- One of two uprights on the frame of a tracked tiller. It holds up the sheet-metal covers and backs the plate that the gearbox hangs from.
- Datum: the top of a cross member, 60 mm wide fore and aft. A vertical plate, 10 mm thick, stands against the member's rear side and rises 195 mm above the datum. The post stands in front of that plate.
- The upright's centre is 100 mm from the machine's centreline. Gearbox bolt heads reach out to 65 mm, and the plate ends at 123 mm.
- On top lies a roof plate. Its underside is 629.6 mm above the datum at the vertical plate's front face, and falls 4 mm in 100 toward the front.
- The gearbox weighs about 200 kg with its axles and clutch, with its centre about 0.3 m behind the plate. The rotor with its hood and flap hangs on the gearbox: about 180 kg with clinging soil, with its centre about 0.9 m behind the plate when raised. The two uprights share all this with two plates that tie the axle ends to the cross member. All covers together weigh 25 kg.
- Outdoors, shaken; 800 a year.

The gearbox tries to bend the upright backwards, so the section should be deep fore and aft. I take S355 rectangular tube, 50 x 30 x 3, with the 50 mm side that way. It leaves 10 mm of the cross member free in front for the weld. The 30 mm side fits between the bolt heads and the plate's edge.

I reckon as if the uprights carried everything alone. Half of (200 x 0.3 + 180 x 0.9) x 9.81 is 1089 N·m. With a section modulus of about 5.3 cm³ that gives 205 MPa, against a yield point of 355 MPa. That leaves a factor of 1.7 for shaking, before the plates at the axles take their share, so 3 mm of wall is enough and welds easily.

The tube is sawn square at the foot and mitred 2.3 degrees at the top, so the sloping roof plate lies flat on it without packing. At mid-depth it is 628.6 mm long. It has no holes; everything is welded to its faces.

CAD program (CadQuery, mm):

```python
"""Post. It stands on the datum at z = 0, and x points forward.

DECK, CROSS_Y and ROOF_Z are places in the machine: y forward, z up from the ground.
"""

import math
import cadquery as cq

DECK = 285
CROSS_Y = (310, 730, 1150)
POST = (30, 50, 3)


def post_height():
    return roof(0, CROSS_Y[0] - 5, (SKIN_T + ROOF_PLATE_T) * math.hypot(1, ROOF_FALL))[2] - DECK


SKIN_T = 1.2
ROOF_Z, ROOF_FALL = 932, 0.04  # the top of the covers at the machine's y = 0, and its fall per mm forward
ROOF_PLATE_T = 5


def roof(x, y, drop=0):
    return (x, y, ROOF_Z - ROOF_FALL * y - drop)


section = (POST[1], POST[0], POST[2])
length = post_height()

w, h, t = section
slope = ROOF_FALL * w / 2

bore = (
    cq.Workplane("XY")
    .workplane(offset=-w)
    .rect(w - 2 * t, h - 2 * t)
    .extrude(length + 2 * w)
    .edges("|Z")
    .fillet(0.5 * t)
)

result = (
    cq.Workplane("XZ")
    .polyline([(-w / 2, 0), (w / 2, 0), (w / 2, length - slope), (-w / 2, length + slope)])
    .close()
    .extrude(h / 2, both=True)
    .edges("|Z")
    .fillet(1.5 * t)
    .cut(bore)
)
```
